- Carries the electronics of a small mobile robot, under 1 kg, above its battery. 20 a year.
- Datum: robot centre, x right, y back, mm.
- Stands on four M4 standoffs at (±39, ±120).
- Six 14 mm posts pass at (±88, ±114) and (±91, 22). A 42 mm square motor passes at (62, 62).
- M3 fixings: computer (±43, ±29) about (-72, -64); controller (±27, ±16) about (0, -126); power board (-66, -33), (-26, -33), (66, -33), (-66, 5), (-4, 33), (66, 33) about (52, -63).
- M3 fixings of modules: ±36.5 in x about (-76, 68); ±26.5 about (0, 130) and (-4, 92). Slip ring: (-12.4, 12.4), (12.4, -12.4).
- Leads go down at the centre, at (16, 16), and beside power board and large module. M4 cable clips: (±120, 8), (±120, 84), (-36, 44), (55, -48), (5, -74).
- Room: radius 180, y within ±155. Dry, under covers.
- The wheels turn below its sides, from x = ±130 outward, and at full bump rise to 0.9 mm under it.

The load is light and the hole pattern dense, so this is one flat plate, laser-cut from 3 mm 5052 aluminium. The M3 and M4 threads are tapped straight into it in a jig; 3 mm gives M3 six turns and needs no nuts underneath.

The outline is 290 × 296 mm with its corners cut to a radius of 172 mm. That leaves at least 7 mm to the front and rear limits, where leads can pass. The sides reach 15 mm over the wheels and clear them by only 0.9 mm at full bump, so the plate must be flat within 0.5 mm and nothing may stick out below it there.

Post holes are 16 mm, 1 mm clear all round, so the plate drops over the posts and rests only on its four standoffs. The motor opening is 52 mm square, 5 mm clear on each side.

Heavy leads go below through two slots, 68 × 14 mm by the power board and 32 × 20 mm by the large module. The slip ring's leads use a 20 mm centre hole, and a 12 mm hole lies at (16, 16). Tumbling breaks the edges, because leads touch them.

The part in FreeCAD (millimetres):

```python
"""Deck."""

import math
import FreeCAD as App
import Part
from FreeCAD import Vector

CLEAR = {2: 2.4, 2.5: 2.9, 3: 3.4, 4: 4.5, 5: 5.5}


def corners(x, y):
    return [(x, y), (-x, y), (-x, -y), (x, -y)]


def polar(radius, angle):
    return radius * math.cos(math.radians(angle)), radius * math.sin(math.radians(angle))


def circle_of(diameter, count, start=0):
    return [polar(diameter / 2, start + k * 360 / count) for k in range(count)]


CASTOR_Y = 120
DECK_SCREW_X = 39
POST_D = 14
POSTS = corners(88, 114) + [(91, 22), (-91, 22)]
DECK_T, DECK_SIZE, DECK_R, DECK_HOLE, DECK_HOME_HOLE = 3, (290, 296), 172, 20, 12
DECK_SCREWS = corners(DECK_SCREW_X, CASTOR_Y)
POWER_SLOT, CONVERTER_SLOT = ((84, -8), (68, 14)), ((-63, 18), (32, 20))
P_CLIP_SCREW = 14
LANE_X, LANE_CLIPS, HEAVY_CLIP, ARM_CLIP, FRONT_CLIP = 134, (8, 84), (-36, 30), (55, -62), (5, -88)
COMPUTER_AT = (-72, -64)
COMPUTER_HOLES = corners(43, 29)
POWER_AT = (52, -63)
POWER_HOLES = [(-66, -33), (-26, -33), (66, -33), (-66, 5), (-4, 33), (66, 33)]
CONTROLLER_AT = (0, -126)
CONTROLLER_HOLES = corners(27, 16)
MODULE_EAR = 9
SERVO_SUPPLY_AT, SERVO_SUPPLY = (-76, 68), (64, 64, 30)
LOGIC_SUPPLY_AT, LOGIC_SUPPLY = (0, 130), (44, 28, 18)
STEPPER_DRIVER_AT, STEPPER_DRIVER = (-4, 92), (44, 34, 20)
SLIP_SCREWS = circle_of(35, 2, 135)
BELT_CENTRES = 87.92
BELT_ANGLE = 45
MOTOR_FRAME = 42
HOME_R = 22.5


def shifted(points, centre):
    return [(centre[0] + x, centre[1] + y) for x, y in points]


def ears(size):
    """The two screw holes of a potted module."""
    return [(side * (size[0] + MODULE_EAR) / 2, 0) for side in (-1, 1)]


MOTOR_AT, HOME_AT = polar(BELT_CENTRES, BELT_ANGLE), polar(HOME_R, BELT_ANGLE)
P_CLIP_SCREWS = ([(side * (LANE_X - P_CLIP_SCREW), y) for side in (-1, 1) for y in LANE_CLIPS]
                 + [(x, y + P_CLIP_SCREW) for x, y in (HEAVY_CLIP, ARM_CLIP, FRONT_CLIP)])


def round_corners(shape, radius):
    """Fillet the upright edges of a plate."""
    return shape.makeFillet(radius, [e for e in shape.Edges if e.BoundBox.ZLength > DECK_T / 2])


def holes(points, d):
    return [Part.makeCylinder(d / 2, DECK_T + 2, Vector(x, y, -1)) for x, y in points]


def slot(centre, size):
    corner = Vector(centre[0] - size[0] / 2, centre[1] - size[1] / 2, -1)
    return round_corners(Part.makeBox(size[0], size[1], DECK_T + 2, corner), 5)


BOARD_HOLES = shifted(COMPUTER_HOLES, COMPUTER_AT) + shifted(POWER_HOLES, POWER_AT) + shifted(CONTROLLER_HOLES, CONTROLLER_AT)
MODULE_HOLES = shifted(ears(SERVO_SUPPLY), SERVO_SUPPLY_AT) + shifted(ears(LOGIC_SUPPLY), LOGIC_SUPPLY_AT) + shifted(ears(STEPPER_DRIVER), STEPPER_DRIVER_AT)

deck = Part.makeBox(DECK_SIZE[0], DECK_SIZE[1], DECK_T, Vector(-DECK_SIZE[0] / 2, -DECK_SIZE[1] / 2, 0))
deck = deck.common(Part.makeCylinder(DECK_R, DECK_T + 2, Vector(0, 0, -1)))
deck = round_corners(deck, 8)

cuts = holes([(0, 0)], DECK_HOLE)
cuts += holes([HOME_AT], DECK_HOME_HOLE)
cuts += [slot(centre, size) for centre, size in (POWER_SLOT, CONVERTER_SLOT)]
cuts += holes(POSTS, POST_D + 2)
cuts.append(slot(MOTOR_AT, (MOTOR_FRAME + 10, MOTOR_FRAME + 10)))
cuts += holes(DECK_SCREWS, CLEAR[4])
cuts += holes(BOARD_HOLES + MODULE_HOLES + SLIP_SCREWS, 3)
cuts += holes(P_CLIP_SCREWS, 4)

result = deck.cut(cuts)
Part.show(result)
```
